Fixed core of a rotary joint; a 33 N arm hangs from it with 0.7 N m of moment. −15 to +25 °C. Three a year. Depths run from the top face, angles about the axis.

- **Flange, on top:** register Ø162; six M4, R77, from 30°; Ø4 dowel, R72, 255°.
- **Motor collar:** Ø76, seat 2.8 deep; Ø62 body to 4.5; Ø3 dowel, R35.3, 195°; six M3, R41.5, from 45°.
- **Bearing pair:** bore 63.5, depth 10.6 to 23.3; its clamp has eight M3, R27, from 22.5°, and a 0.7 mm shim between it and the housing.
- **Turning:** Ø18 shaft; clamp of the bearing's outer rings Ø72.4/Ø94, top 7.8 deep; scale Ø95/Ø115, top 6.25 deep, centred through an M4 hole, R52.5, 270°.
- **Read heads, 0° and 180°:** 17.2 × 36, centre R66.9, top 3 deep; M2.5 at 72.3, ±9.
- **Blocks, 7 deep, about 90° and 270°:** R78.2; M3 at ±30°, ±63.75°; Ø3 dowels at ±16°.
- **Cover:** bore Ø168, top 3.2 deep.
- **Connectors, 105° and 135°:** from R78 outward, 1 deep, 14 and 18 wide.
- **M3 for cables:** 61.5, ±3.8 at 88°; R57, 120°; R56, 148°.

The joint must keep its bearing fit over a 35 K drop. An aluminium seat would shrink 0.028 mm away from the 63.5 mm steel bore, so I use stainless 420. It is turned and milled from both sides, and the bearing seat and shoulder are ground last.

The shape is a 7 mm plate with a spigot below. The spigot is Ø63.49 outside and Ø44 inside, a 9.7 mm wall that keeps the thin bearing rings round and has room for the clamp's threads. Its shoulder is 1.9 mm high, so it touches the inner ring only. The seat stops 1.7 mm short of the pair's lower face. The clamp reaches 0.98 mm into that room, and a 0.7 mm shim, ground to the measured pair, fills the rest but for 0.02 mm. So the clamp nips the bearing by 0.02 mm and then closes on the spigot through the shim, which keeps the screws' full pull off the thin rings.

The scale's top runs in a groove 1.5 mm deep. The read heads sit in 4 mm pockets, which leave 3 mm of plate for their threads. Shallow beds on top clear the connector bodies.

The part in build123d (millimetres):

```python
"""Bearing housing; z = 0 is the top of the flange above it, 13 mm over the housing's own top face."""

from math import atan2, cos, degrees, hypot, radians, sin
from build123d import *

def polar(r, angle):
    return r * cos(radians(angle)), r * sin(radians(angle))


def circle_of(r, count, first=0):
    return [polar(r, first + 360 * k / count) for k in range(count)]


POST_D = 2.184  # 2-56 UNC, the thread of MIL-DTL-83513 jackposts
PITCH = {POST_D: 0.454, 2.5: 0.45, 3: 0.5, 4: 0.7, 5: 0.8}
BIG_PIN = (4, 8)
SMALL_PIN = (3, 6)
PRESS = 0.02
LEAD, EDGE = 0.5, 0.3  # lead-in chamfer, broken edge
CORNER = 4.2  # milled inside corners
WELL_Z = -13
FLANGE_SCREWS = circle_of(77, 6, 30)
FLANGE_DOWEL = polar(72, 255)
REGISTER_R, REGISTER_PLAY = 81, 0.05  # the flange sits on the housing, with room to shrink in the cold
MOTOR_SOCKET = dict(angle=105, r=83, z=-10.5, length=23.75, holes=18.16, body=13.97, deep=5)
SIGNAL_SOCKET = MOTOR_SOCKET | dict(angle=135, length=27.56, holes=21.97, body=17.78)
FLANGE_SOCKETS = [MOTOR_SOCKET, SIGNAL_SOCKET]
SOCKET_BED = 1.5
BAND_R = 86
BAND_WALL = 2
BAND_TOP = -16.2
BEARING_RI = 31.75
BEARING_W = 6.35
BEARING_TOP = -23.6
BEARING_BOTTOM = BEARING_TOP - 2 * BEARING_W
SHOULDER = 1.9  # on one ring only
SEAT_PLAY = 0.005
PLATE_Z, PLATE_R = -20, BAND_R - BAND_WALL - 0.05
CORE_R, WEB_Z, WEB_PLAY, SPIGOT_Z = 22, -17.8, 0.3, BEARING_BOTTOM + 1.7
INNER_SCREWS = circle_of(27, 8, 22.5)
INNER_TAP = 6.5
BAR_HOLE_R = 78.2
BAR_SCREWS = [polar(BAR_HOLE_R, 90 + a) for a in (-63.75, -30, 30, 63.75)]
BAR_DOWELS = [polar(BAR_HOLE_R, 90 + a) for a in (-16, 16)]
SCALE_RO = 57.5
SCALE_H = 10
SCALE_SCREW_R = 52.5
ACCESS_HOLE = [polar(SCALE_SCREW_R, 270)]  # a key goes through it to centre the scale as it turns
HEAD_ANGLES = (0, 180)
HEAD_GAP = 0.8
HEAD_SIZE = (17.2, 36, 16.5)
HEAD_R = SCALE_RO + HEAD_GAP + HEAD_SIZE[0] / 2
HEAD_Z, HEAD_POCKET, HEAD_SCREWS = -16, (20, 45), [(72.3, y) for y in (-9, 9)]
SCALE_TOP = HEAD_Z - (HEAD_SIZE[2] - SCALE_H) / 2  # the scale's track lies on the heads' optical centre line
GROOVE_R, GROOVE_Z = (46.5, 59), SCALE_TOP + 0.75  # the scale's top runs in a groove of the housing
RING_SCREWS, RING_TAP = circle_of(41.5, 6, 45), 4.5
COLLAR_R = 31
COLLAR_FLANGE_R = 38
COLLAR_SEAT_Z = -15.8
COLLAR_DOWEL = [polar(35.3, 195)]
CLIP_ANGLE = 88
CLIP_SCREWS = [(61.5, -3.8), (61.5, 3.8)]
CLIP_TAP = 4.5
EARTH_LUG = (57, 120)
SENSOR_LUG = (56, 148)
HOUSING = [(COLLAR_FLANGE_R, WELL_Z, LEAD), (REGISTER_R - REGISTER_PLAY, WELL_Z, LEAD), (REGISTER_R - REGISTER_PLAY, BAND_TOP), (PLATE_R, BAND_TOP, EDGE),
           (PLATE_R, PLATE_Z, EDGE), (BEARING_RI + SHOULDER, PLATE_Z), (BEARING_RI + SHOULDER, BEARING_TOP), (BEARING_RI - SEAT_PLAY, BEARING_TOP),
           (BEARING_RI - SEAT_PLAY, SPIGOT_Z, LEAD), (CORE_R, SPIGOT_Z, EDGE), (CORE_R, WEB_Z, EDGE), (COLLAR_R + WEB_PLAY, WEB_Z),
           (COLLAR_R + WEB_PLAY, COLLAR_SEAT_Z, EDGE), (COLLAR_FLANGE_R, COLLAR_SEAT_Z)]
DOWN = (Align.CENTER, Align.CENTER, Align.MAX)


def chamfered(section):
    """The corners of a section, with its chamfers drawn out."""
    points = []
    for before, corner, after in zip(section[-1:] + section, section, section[1:] + section):
        here = Vector(corner[:2])
        if len(corner) == 2:
            points.append(here)
        else:
            points += [here + (Vector(other[:2]) - here).normalized() * corner[2] for other in (before, after)]
    return [(p.X, p.Y) for p in points]


def half_section(section):
    with BuildSketch(Plane.XZ) as sketch:
        Polygon(*chamfered(section), align=None)
    return sketch.sketch


def turned_by(points, *angles):
    return [polar(hypot(x, y), degrees(atan2(y, x)) + a) for a in angles for x, y in points]


def on_top(points, z):
    return [Location((x, y, z)) for x, y in points]


def beneath(points, z):
    return [Location((x, y, z), (180, 0, 0)) for x, y in points]


def drilled(places, d, depth):
    with Locations(*places):
        Cylinder(d / 2, depth, align=DOWN, mode=Mode.SUBTRACT)


def blind_tapped(places, size, length):
    drilled(places, size, length)
    drilled(places, size - PITCH[size], length + 2 * PITCH[size])


def blind_reamed(places, d, depth):
    drilled(places, d, depth)
    drilled(places, d - 0.2, depth + 0.5)


CLIP_TAPS, PLATE_TAPS = turned_by(CLIP_SCREWS, CLIP_ANGLE), [*turned_by(BAR_SCREWS, 0, 180), polar(*EARTH_LUG), polar(*SENSOR_LUG)]


def head_pockets():
    with BuildSketch() as plan, PolarLocations(HEAD_R, len(HEAD_ANGLES), HEAD_ANGLES[0]):
        RectangleRounded(*HEAD_POCKET, CORNER)
    return plan.sketch


def scale_groove():
    """Room in the housing's underside for the scale, open to the read heads' pockets."""
    with BuildSketch() as plan:
        Circle(GROOVE_R[1])
        Rectangle(2 * HEAD_R, HEAD_POCKET[1], rotation=HEAD_ANGLES[0])
        Circle(GROOVE_R[0], mode=Mode.SUBTRACT)
    return plan.sketch


def socket_beds():
    """Room in the housing's top for the bodies of the flange's sockets."""
    with BuildSketch() as plan:
        for socket in FLANGE_SOCKETS:
            with PolarLocations(socket["r"], 1, socket["angle"]):
                RectangleRounded(2 * (socket["deep"] + SOCKET_BED), socket["body"] + 2 * SOCKET_BED, CORNER)
    return plan.sketch


plate = WELL_Z - PLATE_Z
with BuildPart() as housing:
    revolve(half_section(HOUSING), Axis.Z)
    extrude(Pos(0, 0, PLATE_Z) * scale_groove(), GROOVE_Z - PLATE_Z, dir=(0, 0, 1), mode=Mode.SUBTRACT)
    extrude(Pos(0, 0, PLATE_Z) * head_pockets(), HEAD_Z - PLATE_Z, mode=Mode.SUBTRACT)
    extrude(Pos(0, 0, WELL_Z) * socket_beds(), -SOCKET_BED, mode=Mode.SUBTRACT)
    drilled(on_top(FLANGE_SCREWS + ACCESS_HOLE, WELL_Z), 4, plate)
    drilled(on_top(PLATE_TAPS, WELL_Z), 3, plate)
    blind_tapped(on_top(RING_SCREWS, WELL_Z), 3, RING_TAP)
    blind_tapped(on_top(CLIP_TAPS, WELL_Z), 3, CLIP_TAP)
    blind_reamed(on_top([FLANGE_DOWEL], WELL_Z), BIG_PIN[0] - PRESS, BIG_PIN[1] / 2)
    drilled(on_top(COLLAR_DOWEL, COLLAR_SEAT_Z), SMALL_PIN[0] - PRESS, COLLAR_SEAT_Z - PLATE_Z)
    drilled(beneath(turned_by(HEAD_SCREWS, *HEAD_ANGLES), HEAD_Z), 2.5, WELL_Z - HEAD_Z)
    blind_reamed(beneath(turned_by(BAR_DOWELS, 0, 180), PLATE_Z), SMALL_PIN[0] - PRESS, SMALL_PIN[1] / 2)
    blind_tapped(beneath(INNER_SCREWS, SPIGOT_Z), 3, INNER_TAP)

result = housing.part
```
